The body of a vacuum gripper for cartons of up to 25 kg, at least 400 x 300 mm. A hard stop adds about 210 N sideways.

Datum is the centre of its top. There a stem with an 88 mm foot is held by four M6 screws on a 70 mm circle, on the x and y axes; they reach 8 mm into the body.

From below, a suction plate closes it. The plate has 9 x 5 holes at a 40 mm pitch, centred, and all must open into one connected vacuum space. The plate is held by M4 screws and sealed by a flat gasket.

Inside hangs an ejector, 72 x 72 x 22 mm, from x = 70 and y = 6. It needs openings in the roof: feed G1/8 at (120, 22), exhaust 14 mm at (92, 60), and M4 clearance at (78, 60), (106, 60), (106, 22) and (134, 22). A blow-off port G1/8 is at (112, -14).

Vacuum reaches 75 kPa. 300 a year, no moulds.

The body is an open box of 370 x 210 x 40 mm, within the smallest carton's outline. It is milled from 6061-T6 plate in two set-ups: pockets and rim from below, ports from above.

Two ribs at x = ±60 stiffen the roof. They are 8 mm thick and run between the rows of suction holes, so they cover none. A notch of 24 x 10 mm in each joins the three chambers. The ejector fits whole into the one on its side.

The roof is 8 mm thick, which gives the stem's M6 screws their full thread. At 75 kPa, the middle field of 112 x 182 mm sees only about 7 MPa.

The rim is 14 mm wide, room for the gasket and for twelve M4 threads spaced round it. Pockets are 32 mm deep with 9 mm corners, so a stout cutter can reach the bottom. The outer edges are chamfered by 0.3 mm on the mill, so they don't cut cartons or hands.

The part in FreeCAD (millimetres):

```python
"""Gripper body. z = 0 is the lower face of its rim; the datum, the centre of its top, lies at z = 40."""

import math
import FreeCAD as App
import Part
from FreeCAD import Vector

PITCH = {2.5: 0.45, 3: 0.5, 4: 0.7, 5: 0.8, 6: 1, 8: 1.25, 10: 1.5, 12: 1.75, 14: 2, 16: 2}  # ISO metric coarse
TAP_DRILL = {2.5: 2.05, 3: 2.5, 4: 3.3, 5: 4.2, 6: 5, 8: 6.8, 10: 8.5, 12: 10.2, 14: 12, 16: 14}
CLEAR = {2.5: 2.9, 3: 3.4, 4: 4.5, 5: 5.5, 6: 6.6, 8: 9, 10: 11, 12: 13.5, 14: 15.5, 16: 17.5}
EDGE_BREAK = 0.3  # milled along the outer edges of top and rim
STEM_PCD = 70
GRIPPER = (370, 210)
GRIPPER_H = 40
GRIPPER_WALL = 14
GRIPPER_ROOF = 8
RIB_X = 60
RIB_T = 8
RIB_NOTCH = (24, 10)
SUCTION_SCREWS = [(x, b * (GRIPPER[1] - GRIPPER_WALL) / 2) for x in (-140, -60, 60, 140) for b in (-1, 1)] + [(a * (GRIPPER[0] - GRIPPER_WALL) / 2, y) for a in (-1, 1) for y in (-60, 60)]
AIR_PORTS, G18 = [(120, 22), (112, -14)], (9.73, 0.907)  # ejector and blow-off; G1/8
GRIPPER_R, POCKET_R, EXHAUST_D = 3, 9, 14
EXHAUST_AT, EJECTOR_SCREWS = (92, 60), [(78, 60), (106, 60)]
FEED_SCREWS = [(106, 22), (134, 22)]


def tan(degrees):
    return math.tan(math.radians(degrees))


def bolt_circle(pcd, count, z=0.0, start=None):
    """Places on a circle, half a step off the x axis unless a start is given."""
    start = 180 / count if start is None else start
    angles = [math.radians(start + 360 * k / count) for k in range(count)]
    return [Vector(pcd / 2 * math.cos(a), pcd / 2 * math.sin(a), z) for a in angles]


def spots(points, z=0.0):
    return [Vector(x, y, z) for x, y in points]


def rounded_block(x, length, width, height, radius):
    """Block on z = 0 with rounded upright edges, its middle at x."""
    block = Part.makeBox(length, width, height, Vector(x - length / 2, -width / 2, 0))
    return block.makeFillet(radius, [e for e in block.Edges if e.BoundBox.ZLength > height / 2])


def drill(places, d, depth):
    """Holes that go down from each place."""
    return [Part.makeCylinder(d / 2, depth, at - Vector(0, 0, depth)) for at in places]


def thread_depth(m, engaged):
    return math.ceil(2 * (engaged + 1.5 * PITCH[m])) / 2


def tap(places, m, engaged):
    """Blind tapped holes, upwards, for screws that go in by `engaged`: the thread, the tap drill's overrun and its point."""
    thread, core = thread_depth(m, engaged), TAP_DRILL[m] / 2
    floor = thread + math.ceil(3 * PITCH[m] + 0.2) / 2
    hole = Part.makeCylinder(m / 2, thread).multiFuse([
        Part.makeCylinder(core, floor),
        Part.makeCone(core, 0, core / tan(70), Vector(0, 0, floor)),
    ]).removeSplitter()
    return [hole.translated(at) for at in places]


def gripper_pockets():
    """Middle and length of the three vacuum chambers."""
    end = GRIPPER[0] / 2 - GRIPPER_WALL - RIB_X - RIB_T / 2
    return [(-RIB_X - (RIB_T + end) / 2, end), (0, 2 * RIB_X - RIB_T), (RIB_X + (RIB_T + end) / 2, end)]


def make_gripper_body():
    body = rounded_block(0, *GRIPPER, GRIPPER_H, GRIPPER_R)
    body = body.makeChamfer(EDGE_BREAK, [e for e in body.Edges if e.BoundBox.ZLength < 1])
    body = body.cut([
        rounded_block(x, length, GRIPPER[1] - 2 * GRIPPER_WALL, GRIPPER_H - GRIPPER_ROOF, POCKET_R)
        for x, length in gripper_pockets()
    ])
    body = body.cut([
        Part.makeBox(RIB_T, *RIB_NOTCH, Vector(x - RIB_T / 2, -RIB_NOTCH[0] / 2, 0))
        for x in (-RIB_X, RIB_X)
    ])
    holes = tap(spots(SUCTION_SCREWS), 4, 7)
    holes += drill(bolt_circle(STEM_PCD, 4, GRIPPER_H, 0), 6, GRIPPER_ROOF)
    holes += drill(spots(AIR_PORTS, GRIPPER_H), G18[0], GRIPPER_ROOF)
    holes += drill(spots([EXHAUST_AT], GRIPPER_H), EXHAUST_D, GRIPPER_ROOF)
    holes += drill(spots(EJECTOR_SCREWS + FEED_SCREWS, GRIPPER_H), CLEAR[4], GRIPPER_ROOF)
    return body.cut(holes).removeSplitter()


result = make_gripper_body()
Part.show(result)
```
